This pedal lever turns the right toe's push into thrust on a motorcycle's rear master cylinder, 300 a year. From the pivot axis and the hub's outboard face, it takes a pressed 23 mm bush with a 30 mm flange, in 15.5 mm between flange and shim with 0.2 mm of float; a 10 mm toe peg, threaded M6, stands on the outboard face 135 mm ahead and 34 mm below; on a face 8.3 mm inboard sit a clevis stud 35 mm behind and 2 mm above, with an 11.97 x 3.5 mm spigot and an M8 thread, and a spring tab on two M4 screws, 33.4 and 44 mm ahead, 7.3 and 10.1 mm below. The toe gives 400 N, so the clevis pushes back with 1.6 kN, centred 28 mm inboard of the stud's face, through 20 degrees of swing in all weathers.

The clevis sits well inboard, so the rear arm is twisted more than bent: 1.6 kN x 32 mm from the arm's middle is 51 Nm. In a section of 26 x 8.3 mm that is about 110 MPa of shear, which 7075-T6 bears easily. The lever is milled from plate and clear anodised.

The front arm is solid and tapers towards the toe. At the inner tab screw it bends under 400 N x 105 mm = 42 Nm, or about 70 MPa. Both M4 threads lie on the neutral axis, where they cost almost no strength.

The stud's seat is a 12 mm bore, 4 mm deep, so the spigot takes the side load and the M8 screw only clamps. Its mouth is chamfered to 13 mm to clear the spigot's root. The hub is 15.3 mm wide for the float, and slopes down on the inboard side to the 8.3 mm arms.

The part in CadQuery (millimetres):

```python
"""Brake lever.

The pivot is the z axis; z = 0 is the hub's inboard face, and the outboard face is at z = 15.3.
It is drawn with x rearward and y up, then mirrored, so in the result x points ahead.
"""

import math
import cadquery as cq

EDGE = 0.7  # chamfer on milled outlines
M6_CLEAR = 6.6
M8_CLEAR = 8.5
WEB_R = 4
BUSH_OD = 23
BUSH_FLANGE_T = 1.5
HUB_R, HUB_T, LEVER_T = 15.5, 15.3, 8.3  # hub and bush flange together are longer than the longest bush, 16.75 overall, so its end stays inside the hub
BRAKE_RAMP = (23, 7)
TIP_R, TIP_CSK_D = 8, 13.5  # for M6 countersunk heads, ISO 10642
BRAKE_TOE, BRAKE_STUD = cq.Vector(-135, -34), cq.Vector(35, 2)
BRAKE_ROOT, BRAKE_ROOT_R, STUD_ARM_R, STUD_BOSS_R = cq.Vector(0, 1.5), 11.5, 14, 12
BRAKE_ARM = (BRAKE_TOE - BRAKE_ROOT).normalized()
TAB_ALONG, TAB_PITCH = 40, 11  # two M4 threads on the arm's neutral axis
TAB_SCREWS = [(BRAKE_ROOT + BRAKE_ARM * (TAB_ALONG + s * TAB_PITCH / 2)).toTuple() for s in (-1, 1)]
STUD_SEAT_D, STUD_SEAT_DEPTH, STUD_SEAT_MOUTH_D = 12, 4, 13  # H7; its chamfered mouth clears the root of the stud's spigot


def belt(start, r0, end, r1):
    """A full-height arm inside a belt round two circles."""
    span = end - start
    heading = math.atan2(span.y, span.x)
    spread = math.acos((r0 - r1) / span.Length)

    def on(centre, r, angle):
        return centre.x + r * math.cos(angle), centre.y + r * math.sin(angle)

    return (
        cq.Workplane("XY")
        .moveTo(*on(start, r0, heading - spread))
        .lineTo(*on(end, r1, heading - spread))
        .threePointArc(on(end, r1, heading), on(end, r1, heading + spread))
        .lineTo(*on(start, r0, heading + spread))
        .threePointArc(on(start, r0, heading + math.pi), on(start, r0, heading - spread))
        .close()
        .extrude(HUB_T)
    )


def ramp_section(end, blend):
    """What is cut from a lever's inboard face, as radius and z."""
    far, low = 1.2 * BRAKE_TOE.Length, HUB_T - LEVER_T
    return (
        cq.Sketch()
        .polygon([(HUB_R, 0), (HUB_R, -1), (far, -1), (far, low), (end, low), (HUB_R, 0)])
        .vertices(cq.selectors.NearestToPointSelector((end, low, 0)))
        .fillet(blend)
        .reset()
    )


def inboard(at):
    """A workplane on the arm's inboard face, facing out of it."""
    return cq.Workplane("YX", origin=(at.x, at.y, HUB_T - LEVER_T))


# hub and arms, with webs where the arms meet the hub
body = (
    cq.Workplane("XY")
    .circle(HUB_R)
    .extrude(HUB_T)
    .union(belt(BRAKE_ROOT, BRAKE_ROOT_R, BRAKE_TOE, TIP_R))
    .union(belt(cq.Vector(0, 0), STUD_ARM_R, BRAKE_STUD, STUD_BOSS_R))
    .edges("|Z")
    .filter(lambda e: abs(math.hypot(e.Center().x, e.Center().y) - HUB_R) < 0.01)
    .fillet(WEB_R)
    .faces(">Z")
    .edges()
    .chamfer(EDGE)
)

# the arms taper on the inboard side
ramp = cq.Workplane("YZ").placeSketch(ramp_section(*BRAKE_RAMP)).revolve(360, (0, 0, 0), (0, 1, 0))
body = body.cut(ramp)

# bush, toe peg, stud seat and tab screws
body = (
    body.copyWorkplane(cq.Workplane("XY", origin=(0, 0, HUB_T)))
    .cskHole(BUSH_OD, BUSH_OD + 2 * BUSH_FLANGE_T, 90)
    .copyWorkplane(inboard(BRAKE_TOE))
    .cskHole(M6_CLEAR, TIP_CSK_D, 90)
    .copyWorkplane(inboard(BRAKE_STUD))
    .cboreHole(M8_CLEAR, STUD_SEAT_D, STUD_SEAT_DEPTH)
    .copyWorkplane(inboard(BRAKE_STUD))
    .cskHole(STUD_SEAT_D, STUD_SEAT_MOUTH_D, 90, depth=STUD_SEAT_DEPTH)
    .copyWorkplane(cq.Workplane("XY", origin=(0, 0, HUB_T)))
    .pushPoints(TAB_SCREWS)
    .hole(4)
)

result = body.mirror("YZ")
```
